The floor ties together the walls of a welded control cabinet and holds it down on a machine's steel deck. Measure from the cabinet's front outer face and its middle.

- Walls: side inner faces at ±193.5; front wall's inner face at 1.5; back wall's inner face at 742.5, with rear corners of inner radius 33.5.
- The deck below has an opening of 300 x 700, from 17 to 717, which must be shut against dust.
- Six M6 tapped holes in the deck, at ±165 and at 42, 367 and 692, take button-head screws from inside.
- The walls may be a millimetre out of place after welding.
- The cabinet's gear hangs on a wall, so the floor carries no load of its own. 200 are needed a year.

With no load but the screws, a flat laser-cut sheet of 1.5 mm DC01 is enough. The deck supports it all round the opening: it laps by 43.5 at the sides, 15.5 in front and 25.5 behind.

It fills the room between the walls, with the rear corners cut to 33.5, so its edge is also the jig that sets the walls before they are welded. Folded edges would stiffen it, but the walls do that already.

The six screw holes are 8 wide for M6. That leaves 1 mm of play each way, which takes up what the welding has moved, and the 10.5 head still covers the hole. No other openings are cut, so the deck's opening is shut completely.

The model, in build123d:

```python
"""Cabinet floor, drawn where it stands in the machine: the cabinet's front outer face is at y = 128, and the deck's top at z = 130."""

from collections import namedtuple
from itertools import groupby
from build123d import *

LEAD_IN = 0.5  # chamfer at the mouth of a seat
DECK_Z = 130
SHEET = 1.5
CABINET_W = 390
JOINT_Y = 128
BACK_Y = 872
CORNER_R = 35
PITCH = {2.5: 0.45, 3: 0.5, 4: 0.7, 5: 0.8, 6: 1, 8: 1.25, 10: 1.5, 12: 1.75, 16: 2, 22: 1.5, 32: 1.5}
CORE = {2.5: 2.05, 3: 2.5, 4: 3.3, 5: 4.2, 6: 5, 8: 6.8, 10: 8.5, 12: 10.2, 16: 14, 22: 20.5}
X = Vector(1, 0, 0)
Z = Vector(0, 0, 1)
DOWN = (Align.CENTER, Align.CENTER, Align.MAX)
HALF = CABINET_W / 2
Bore = namedtuple("Bore", "kind at way d depth")  # kind: drill, spot (flat floor), sink, ream, tap (blind), thread (through), fine (through)


def level(z, way=1):
    """A level plane that looks up or down."""
    return Plane((0, 0, z), X, Z * way)


def grid(w, h, at=(0, 0), nx=2, ny=2):
    return [(at[0] + w * (i - (nx - 1) / 2), at[1] + h * (k - (ny - 1) / 2)) for i in range(nx) for k in range(ny)]


def bores(kind, plane, points, d, depth):
    return [Bore(kind, plane.from_local_coords((x, y, 0)), -plane.z_dir, d, depth) for x, y in points]


def drill(holes):
    """Cuts holes into the part that is being built. Threads are plain; a blind one has the tap's run-out under it."""
    for (kind, d, depth), some in groupby(holes, lambda h: (h.kind, h.d, h.depth)):
        with Locations([Plane(h.at, z_dir=-h.way).location for h in some]):
            if kind == "sink":
                Cone(d / 2 - depth, d / 2, depth, align=DOWN, mode=Mode.SUBTRACT)
            else:
                Cylinder(d / 2, depth, align=DOWN, mode=Mode.SUBTRACT)
            if kind == "tap":
                Cylinder(CORE[d] / 2, depth + 2 * PITCH[d], align=DOWN, mode=Mode.SUBTRACT)
            if kind == "ream":
                Cone(d / 2 - LEAD_IN, d / 2 + LEAD_IN, 2 * LEAD_IN, align=DOWN, mode=Mode.SUBTRACT)


CABINET_SCREWS = grid(330, 325, (0, 495), ny=3)


def oblong(xs, ys):
    return [(xs[0], ys[0]), (xs[1], ys[0]), (xs[1], ys[1]), (xs[0], ys[1])]


INSIDE = HALF - SHEET

with BuildPart() as floor:
    with BuildSketch(level(DECK_Z)) as flat:
        Polygon(*oblong((-INSIDE, INSIDE), (JOINT_Y + SHEET, BACK_Y - SHEET)), align=None)
        fillet(flat.vertices().group_by(Axis.Y)[-1], CORNER_R - SHEET)
    extrude(amount=SHEET)
    drill(bores("drill", level(DECK_Z + SHEET), CABINET_SCREWS, 8, SHEET))

result = floor.part
```
